Three of these plates in each 250 A breaker, 180,000 a year, answer a short circuit of about 3,500 A by dropping 3.4 mm onto a steel yoke and pulling a rod down against a 7 N spring. The yoke's two pole faces are each 2.5 mm wide and 10 mm long, and 20.4 mm apart over their outsides; from their common centre, the rod's 2.8 mm square stud stands 5.3 mm toward one pole face, on the right in one pole and on the left in the others, and the rod's guide stops the plate's top 5.9 mm above the faces. The opening crossbar comes within 4.9 mm in front of that centre, a transformer stands 5.5 mm behind it, and the side walls are 21.2 mm apart.

A flat steel plate closes the magnetic path across both pole faces. I blank it from DC01 and zinc plate it.

- **Thickness:** 2.5 mm fills the space between the guide's foot at 5.9 mm and the 3.4 mm stroke.
- **Length:** 20.4 mm covers both pole faces to their outer edges.
- **Width:** 8.4 mm. At the full 10 mm of the pole faces its edge would stand 5.0 mm from the centre and hit the crossbar at 4.9 mm.
- **Hole:** 2.9 mm square, so the plate can't turn on the rod. The plate turned round serves a rod on either side.

At 3,500 A the peak field in the gaps is µ0 x 3,500 x 1.41 / 6.8 mm = 0.9 T. Over two overlaps of 2.5 x 8.4 mm that pulls 0.9² x 42 mm² / (2 µ0) = 14 N, against the spring's 7 N. The trip current is to be tested.

CAD program (OpenSCAD, mm):

```openscad
// Armature.

$fn = 96;

IRON_T = 2.5;
IRON_W = 20.4;
ROD_X = 5.3;
ROD_STUD = 2.8;

eps = 0.01;

// A w by h rectangle centred on at, with corners of radius r.
module pad(w, h, at = [0, 0], r = 1) {
    translate(at)
        offset(r = r)
            square([w - 2 * r, h - 2 * r], center = true);
}

difference() {
    linear_extrude(height = IRON_T)
        pad(IRON_W, 8.4, r = 1.3);

    // square hole for the rod's stud
    translate([0, 0, -eps])
        linear_extrude(height = IRON_T + 2 * eps)
            pad(ROD_STUD + 0.1, ROD_STUD + 0.1, [ROD_X, 0], 0.5);
}
```
